A glass door is held shut by a magnet in its back. This part is what the magnet pulls on, and also the stop that the closed door rests against.

- It stands on the front of a 2 mm panel with a 4.5 mm hole on its axis, reachable from behind.
- The closed door's landing face lies 11.5 mm in front of the panel.
- The magnet is 10 mm across, on the same axis, sunk 0.1 mm below the landing face in a 10.1 mm seat.
- An opening in the panel begins 8 mm from the axis.
- Holding force about 25 N; a push on the closed door of up to 60 N.
- Solvent vapour and daily use; 50 a year.

The part must be magnetic and must not rust, which points to ferritic stainless: 430. A plain round post can be turned from bar of its own size.

Its length is the gap, 11.5 mm. The diameter is 12 mm: wider than the magnet's 10.1 mm seat, so the door lands on the rim round it and the brittle magnet never takes the blow. It also stays 2 mm clear of the panel's opening.

With a 0.3 mm chamfer the landing ring runs from 10.1 to 11.4 mm, about 22 mm². At 60 N that is 2.7 MPa.

An M4 thread, 7.2 mm deep, takes a screw from behind the panel, so the front stays unbroken for the magnet. Nearly 2 mm of steel is left beyond the drill's point.

The part in FreeCAD (millimetres):

```python
"""Door post. Magnetic steel; the door's landing face meets its end, which spares the magnet.
z = 0 lies on the front of the panel, and z points toward the door."""

import FreeCAD as App
import Part
from FreeCAD import Vector

PITCH = {2.5: 0.45, 3: 0.5, 4: 0.7, 5: 0.8, 6: 1.0, 8: 0.75}  # ISO metric coarse; M8 is fine
DOOR_Y = -215
GLASS_T = 5
MASK_T = 0.5
DOOR_BACK = DOOR_Y + GLASS_T + MASK_T
STRIKE_T = 6
FRONT_Y = -192
CATCH_D = 12
UP = Vector(0, 0, 1)


def drill(shape, spots, way, d, depth, point=False):
    """Holes from the spots along way; a blind one may end in the drill's 118 degree point."""
    for p in spots:
        shape = shape.cut(Part.makeCylinder(d / 2, depth, p, way))
        if point:
            shape = shape.cut(Part.makeCone(d / 2, 0, 0.3 * d, p + way * depth, way))
    return shape


def tap(shape, spots, way, m, depth):
    """Blind threads, with the core hole two pitches deeper."""
    shape = drill(shape, spots, way, m, depth)
    return drill(shape, spots, way, m - PITCH[m], depth + 2 * PITCH[m], point=True)


CATCH_TIP = DOOR_BACK + STRIKE_T
CATCH_H = FRONT_Y - CATCH_TIP

post = Part.makeCylinder(CATCH_D / 2, CATCH_H)
post = post.makeChamfer(0.3, [e for e in post.Edges if e.CenterOfMass.z > CATCH_H - 0.01])
post = tap(post, [Vector(0, 0, 0)], UP, 4, 7.2)

result = post
Part.show(result)
```
